A camera drum for sewers tilts in a fork. We need its rear half, which carries the camera. Datum: the middle of the tilt axis; x along it, y up, z forward.

- Front half: flat joint at z −14. Four M3 screws come through it at x ±19, y ±30 and enter 5 mm.
- Camera: on a plate 31.6 × 47.6 × 3, with ears 7.8 wide that reach y ±28.7. The plate's rear is at z −29. The camera's case stands on the plate, from x −10 to 16 and y ±21. M2.5 screws at y ±24.5 enter 5 mm.
- Two lasers in the front half at y ±31; their leads cross the joint to the camera.
- A 3 × 2 mm magnet in the right side, x −25, at z −30, faces a switch.

The fork leaves 52 mm of width, and a radius of 48 behind the axis. Outside is up to 10 m of water, inside dry gas at 1 bar. Leaks destroy the camera. 120 a year.

A tilting part wants a round back, so it is a piece of a cylinder, radius 45 and 50 wide. That leaves 3 mm behind it and 1 mm on each side. I mill it from 6061 billet: light for the tilt motor, and tight without the pores of a casting.

A pocket of 32 × 48, with slots for the ears, locates the camera's plate on a floor at −29. But the camera's case reaches x 16, 0.2 mm past its plate, and a straight wall at x 16 would leave it no clearance. So from z −26.5 up to the joint the pocket is 0.5 mm wider all round: the wall there stands at x 16.5, and the case keeps 0.3 mm even when its plate lies against the wall below. The step is 0.5 mm behind the case, which therefore can't rest on it, and 2.5 mm of wall still locates the plate. Beside the O-ring's groove, 1.1 mm of land is left. The M2.5 threads are blind and leave about 1.4 mm of wall, so no screw passes the pressure wall. A shallow channel, 7 wide and 3 deep, takes the laser leads.

The groove for a 1.5 mm O-ring runs round the pocket and both lasers, but inside the four M3 holes, so those need no seals. The gas pushes the halves apart with about 2,300 mm² × 0.1 MPa = 230 N, or 58 N a screw. The magnet sits in a blind hole, 2 deep, in the right side.

The model, in build123d:

```python
"""Camera back."""

import functools
from build123d import *

RIGHT = (0, -90, 0)
PITCH = {2: 0.4, 2.5: 0.45, 3: 0.5, 4: 0.7, 5: 0.8, 6: 1.0, 8: 1.25, 12: 1.75}  # ISO 261 coarse threads
SEAL_GROOVES = {1: (1.4, 0.77), 1.5: (2, 1.15), 2: (2.7, 1.55)}  # width and depth for each O-ring cord, squeezed 23% between metal faces
TILT_HOME_R = 30
DRUM_R, DRUM_X, DRUM_FRONT, DRUM_FACET, DRUM_SPLIT, DRUM_CHAMFER = 45, 25, 40, 41.5, -14, 2.5
DRUM_SCREWS = [(x, y) for x in (19, -19) for y in (30, -30)]
LASER_Y = 31
CAMERA_X = 16
CAMERA_REAR = -26
CAMERA_PLATE_T, CAMERA_EARS, CAMERA_PLATE_SCREWS = 3, (58, 8.4), ((0, 24.5), (0, -24.5))
CAMERA_FLOOR = CAMERA_REAR - CAMERA_PLATE_T


def outline(*corners):
    """A flat face through corners (x, y) or (x, y, radius)."""
    with BuildSketch() as flat:
        with BuildLine():
            Polyline(*[c[:2] for c in corners], close=True)
        make_face()
        for x, y, radius in (c for c in corners if len(c) > 2):
            fillet(flat.vertices().sort_by_distance((x, y, 0))[0], radius)
    face = flat.sketch.face()
    return face if face.normal_at().Z > 0 else -face


def rod(d, z0, z1, mode=Mode.ADD):
    with Locations((0, 0, (z0 + z1) / 2)):
        Cylinder(d / 2, abs(z1 - z0), mode=mode)


def hole(d, depth):
    rod(d, -depth, 0, Mode.SUBTRACT)


def tapped(size, engaged):
    """A blind thread for a screw that enters so far, with the tap drill running on below it."""
    depth = round(engaged + 1.6 * PITCH[size], 1)
    hole(round(size - PITCH[size], 2 if size < 3 else 1), round(depth + 1.6 * PITCH[size], 1))
    hole(size, depth)


@functools.cache
def rounded(width, height, radius):
    with BuildSketch() as flat:
        RectangleRounded(width, height, radius)
    return flat.sketch.face()


@functools.cache
def slot(length, width):
    with BuildSketch() as flat:
        SlotOverall(length, width)
    return flat.sketch.face()


def cut(face, place, depth):
    """A pocket of that outline, from the place along its -z."""
    extrude(place * face, amount=-depth, mode=Mode.SUBTRACT)


def seal_groove(path, cord, place):
    """For an O-ring that is laid along a face's outline."""
    width, depth = SEAL_GROOVES[cord]
    inner, outer = (path.outer_wire().offset_2d(s * width / 2) for s in (-1, 1))
    extrude(place * Face(outer, [inner]), amount=depth, dir=-Plane(place).z_dir, mode=Mode.SUBTRACT)


@functools.cache
def drum_blank():
    """The camera drum about the tilt axis (x), looking along z."""
    with BuildPart() as drum:
        with BuildSketch(Plane.YZ):
            Circle(DRUM_R)
            for distance, angle in ((DRUM_FRONT, 90), (DRUM_FACET, 45), (DRUM_FACET, 135)):
                with PolarLocations(distance + 10, 1, angle):
                    Rectangle(20, 80, mode=Mode.SUBTRACT)
        extrude(amount=DRUM_X, both=True)
        chamfer(drum.edges().filter_by(Axis.X, reverse=True), DRUM_CHAMFER)
    return drum.part


def drum_room(play=0.0):
    """The outline of the pocket that locates the camera's plate; play widens it."""
    return rounded(2 * CAMERA_X + play, 48, 6.2)


def drum_seal_path():
    left, right = CAMERA_X + 2.6, -CAMERA_X - 2.6
    return outline((left, 22, 8), (0, 40, 5.8), (right, 22, 8), (right, -22, 8), (0, -40, 5.8), (left, -22, 8))


face = DRUM_SPLIT
with BuildPart() as back:
    add(drum_blank())
    split(bisect_by=Plane.XY.offset(face), keep=Keep.BOTTOM)
    cut(drum_room(), Pos(0, 0, face), face - CAMERA_FLOOR)
    cut(rounded(2 * CAMERA_X + 1, 49, 6.7), Pos(0, 0, face), face - CAMERA_REAR + 0.5)  # clears the camera's case, which overhangs its plate
    cut(slot(*CAMERA_EARS), Location((0, 0, face), (0, 0, 90)), face - CAMERA_FLOOR)
    cut(slot(2 * LASER_Y + 7, 7), Location((0, 0, face), (0, 0, 90)), 3)
    seal_groove(drum_seal_path(), 1.5, Pos(0, 0, face))
    with Locations([(x, y, CAMERA_FLOOR) for x, y in CAMERA_PLATE_SCREWS]):
        tapped(2.5, 5)  # blind: no screw passes the pressure wall
    with Locations(Location((-DRUM_X, 0, -TILT_HOME_R), RIGHT)):
        hole(3.1, 2)  # home magnet
    with Locations([(x, y, face) for x, y in DRUM_SCREWS]):
        tapped(3, 5)

result = back.part
```
